This beam bridges two columns 440 mm apart and guides a robot's head over 300 mm, with 7 kg moving, 3 kg of it 153 mm ahead; 300 a year. From mid-span, mid-height and the motor's mounting plane, each column takes M6 at ±40 mm, 3 mm behind, and a 6 mm dowel 31 mm down, 9 mm ahead; two 12 mm rails, 420 mm long, 60 mm apart, M3 at 25 mm pitch, seat 17 mm ahead. A NEMA 23 motor sits behind at +188 mm; a 7.4 mm idler pin at -196 mm shifts 2 mm out, 4 mm in, with M4 fixings at -186 (±12) and -159 mm (±8.5); the home switch takes M3 at -176 mm (±3.5), its lead at -168 mm, 4.5 mm down; covers take M4 at ±215 mm and, on faces 50 mm above and below, M3 at ±62 and ±186 mm, 4 mm behind; the carriage runs 30 mm ahead on blocks 27 mm wide; a key passes underneath, 26.8 mm ahead.

The section is constant, so a 6063-T6 extrusion gives the shape, and milling is left for rail seats and ends. The ends are milled to 440 mm because they set the columns apart and square.

A 6 mm web, 100 mm high, carries the motor. Two ribs in front hold the rails against milled shoulders, cut in one set-up with the rails' screw holes. Behind the web, a boss 12 mm deep runs along each edge and gives the M6 end screws 13 mm of thread. Web and bosses alone have about 1.26 million mm⁴, so 69 N at mid-span bends the beam less than 0.002 mm.

The section is open, though, and the 3 kg tool twists it with 29.4 x 0.153 = 4.5 N m. That has to be measured at mid-span.

The upper flange reaches 28 mm forward. The lower one stops at 22 mm, so the key clears it.

The model, in FreeCAD:

```python
"""Beam. Origin at the brief's datum; x runs toward the motor, y up and z ahead."""

import FreeCAD as App
import Part
from FreeCAD import Vector

X, Y, Z = Vector(1, 0, 0), Vector(0, 1, 0), Vector(0, 0, 1)


def both(size, about=0):
    return about - size, about + size


def spaced(pitch, count, about=0):
    return tuple(about + (k - (count - 1) / 2) * pitch for k in range(count))


def grid(xs, ys, zs):
    xs, ys, zs = (v if isinstance(v, tuple) else (v,) for v in (xs, ys, zs))
    return [Vector(x, y, z) for x in xs for y in ys for z in zs]


PITCH = {3: 0.5, 4: 0.7, 5: 0.8, 6: 1, 7: 0.75, 8: 1.25, 10: 1.5, 12: 1, 16: 1, 22: 1, 40: 1.5}
CLEAR = {3: 3.4, 4: 4.5, 5: 5.5, 6: 6.6}
DOWEL_D = 6
DOWEL_IN = 7
LEAD_IN = 0.5
DRILL_POINT = 0.3  # length of a 118 degree point, in diameters
BASE_W = 440
SIDE_X = BASE_W / 2


class Guide:
    """A miniature linear guide of the MGN series."""

    def __init__(self, width, pitch, holes, gauge, seat):
        self.width = width
        self.pitch = pitch
        self.holes = holes
        self.gauge = gauge  # between the two rails
        self.seat = seat  # above the motor's face


class Belt:
    """An HTD 3M timing belt with its pulley, idler and clamp."""

    def __init__(self, teeth, length):
        self.teeth = teeth  # of the pulley
        self.length = length

    @property
    def lead(self):
        return self.teeth * BELT_PITCH

    @property
    def centres(self):
        return (self.length - self.lead) / 2


XY_TRAVEL = 300
X_GUIDE = Guide(width=12, pitch=25, holes=17, gauge=60, seat=17)  # MGN12H
BELT_PITCH = 3
XY_BELT = Belt(teeth=20, length=828)
PILOT_D = 38.1
MOTOR_HOLES = grid(both(23.57), both(23.57), 0)
WEB_T, RIB_INSIDE, SHOULDER_H = 6, 19.5, 1.5
MOTOR_U = 188
IDLER_U = MOTOR_U - XY_BELT.centres
IDLER_TRAVEL, IDLER_BIAS = 6, 1  # 4 inward to slip the belt over the flanges, 2 outward to tension it
TENSIONER_SCREWS, ANCHOR_U, ANCHOR_SCREWS = grid(10, both(12), 0), 37, grid(0, both(8.5), 0)  # from the idler
CLAMP_U = 5.5  # off the carriage's middle: it clears both switch and pulley by 9 at the ends of the travel
FLAG_REACH = 24
SWITCH_HOLES = grid(-7.5, both(3.5), 0)
SWITCH_U = CLAMP_U - XY_TRAVEL / 2 - FLAG_REACH
SWITCH_LEAD_AT = Vector(SWITCH_U + 0.5, -4.5, 0)  # straight through the web, under the switch
BEAM_H = 100
BEAM_BACK, BEAM_FRONTS, BEAM_FLANGE, BEAM_BOSS_V = -12, (28, 22), 5, 31  # the lower flange stops short of the belt clamp's screws
BEAM_SCREW_V, BEAM_SCREW_W, BEAM_DOWEL = 40, -3, (-31, 9)
FASCIA_SCREW_U = 215
REAR_COVER_SCREW_U, REAR_COVER_SCREW_W = spaced(124, 4), -4


def polygon(points):
    return Part.Face(Part.makePolygon(points + points[:1]))


def slots(width, travel, points, span):
    r, half = width / 2, travel / 2
    tools = []
    for p in points:
        left, right = Vector(p.x - half, p.y, span[0]), Vector(p.x + half, p.y, span[0])
        outline = Part.Wire([
            Part.LineSegment(left - Y * r, right - Y * r).toShape(),
            Part.Arc(right - Y * r, right + X * r, right + Y * r).toShape(),
            Part.LineSegment(right + Y * r, left + Y * r).toShape(),
            Part.Arc(left + Y * r, left - X * r, left - Y * r).toShape(),
        ])
        tools.append(Part.Face(outline).extrude(Z * (span[1] - span[0])))
    return tools


def turned(profile):
    """A section of (diameter, z) corners, revolved about z."""
    return polygon([Vector(d / 2, 0, z) for d, z in profile]).revolve(Vector(0, 0, 0), Z, 360)


def bored(steps, points, way):
    """Holes of (diameter, depth) corners that start at the points and run one way."""
    hole = turned([(0, 0), *steps] + ([(0, steps[-1][1])] if steps[-1][0] else []))
    turn = App.Rotation(Z, way)
    return [hole.transformed(App.Placement(p, turn).toMatrix()) for p in points]


def drilled(d, points, way, through):
    return bored([(d, 0), (d, through)], points, way)


def tapped(m, points, way, depth):
    """Blind threads; the core hole runs two pitches deeper."""
    core, end = m - PITCH[m], depth + 2 * PITCH[m]
    return bored([(m, 0), (m, depth), (core, depth), (core, end), (0, end + DRILL_POINT * core)], points, way)


def dowelled(points, way, d=DOWEL_D):
    """Blind H7 holes for dowels."""
    core, end = round(d - 0.2, 1), DOWEL_IN + 2
    return bored([(d + 0.6, 0), (d, 0.3), (d, end - 0.5), (core, end - 0.5), (core, end), (0, end + DRILL_POINT * core)], points, way)


def moved(points, *by):
    """Points shifted by a vector."""
    return [p + Vector(*by) for p in points]


def rail_holes(guide, middle=0):
    return grid(spaced(guide.pitch, guide.holes, middle), both(guide.gauge / 2), guide.seat)


def motor_seat(u, through):
    """The bore for a NEMA 23 pilot, 0.05 clear."""
    d = PILOT_D + 0.05
    return bored([(d + 2 * LEAD_IN, 0), (d, LEAD_IN), (d, through)], [Vector(u, 0, 0)], Z)


def drive_holes(guide):
    """Holes for motor, rails, idler and home switch."""
    holes = motor_seat(MOTOR_U, WEB_T)
    holes += tapped(4, moved(MOTOR_HOLES, MOTOR_U, 0, 0), Z, 8.5)
    holes += tapped(3, rail_holes(guide), Z * -1, 8)
    holes += slots(8, IDLER_TRAVEL, grid(IDLER_U + IDLER_BIAS, 0, 0), (0, WEB_T))
    holes += drilled(4, moved(TENSIONER_SCREWS, IDLER_U, 0, 0) + moved(ANCHOR_SCREWS, IDLER_U + ANCHOR_U, 0, 0), Z, WEB_T)
    holes += drilled(3, moved(SWITCH_HOLES, SWITCH_U, 0, 0), Z, WEB_T)
    holes += drilled(CLEAR[4], [SWITCH_LEAD_AT], Z, WEB_T)
    return holes


def rail_rib(guide):
    """A rail's shoulder and seat, from the outside inward."""
    edge = (guide.gauge + guide.width) / 2
    return [(edge + 2.5, guide.seat + SHOULDER_H), (edge, guide.seat + SHOULDER_H), (edge, guide.seat),
            (RIB_INSIDE, guide.seat), (RIB_INSIDE, WEB_T)]


def beam_section():
    edge, rib = BEAM_H / 2, rail_rib(X_GUIDE)
    upper, lower = ([(BEAM_BOSS_V, 0), (BEAM_BOSS_V, BEAM_BACK), (edge, BEAM_BACK), (edge, front), (edge - BEAM_FLANGE, front),
                     (edge - BEAM_FLANGE, WEB_T), (rib[0][0], WEB_T), *rib] for front in BEAM_FRONTS)
    return upper + [(-v, w) for v, w in reversed(lower)]


beam = polygon([Vector(-SIDE_X, v, w) for v, w in beam_section()]).extrude(X * BASE_W)
holes = drive_holes(X_GUIDE)
holes += drilled(4, grid(both(FASCIA_SCREW_U), 0, 0), Z, WEB_T)
for side in (-1, 1):
    holes += tapped(6, grid(side * SIDE_X, both(BEAM_SCREW_V), BEAM_SCREW_W), X * -side, 13)
    holes += dowelled([Vector(side * SIDE_X, *BEAM_DOWEL)], X * -side)
    holes += tapped(3, grid(REAR_COVER_SCREW_U, side * BEAM_H / 2, REAR_COVER_SCREW_W), Y * -side, 6)

result = beam.cut(holes).removeSplitter()
Part.show(result)
```
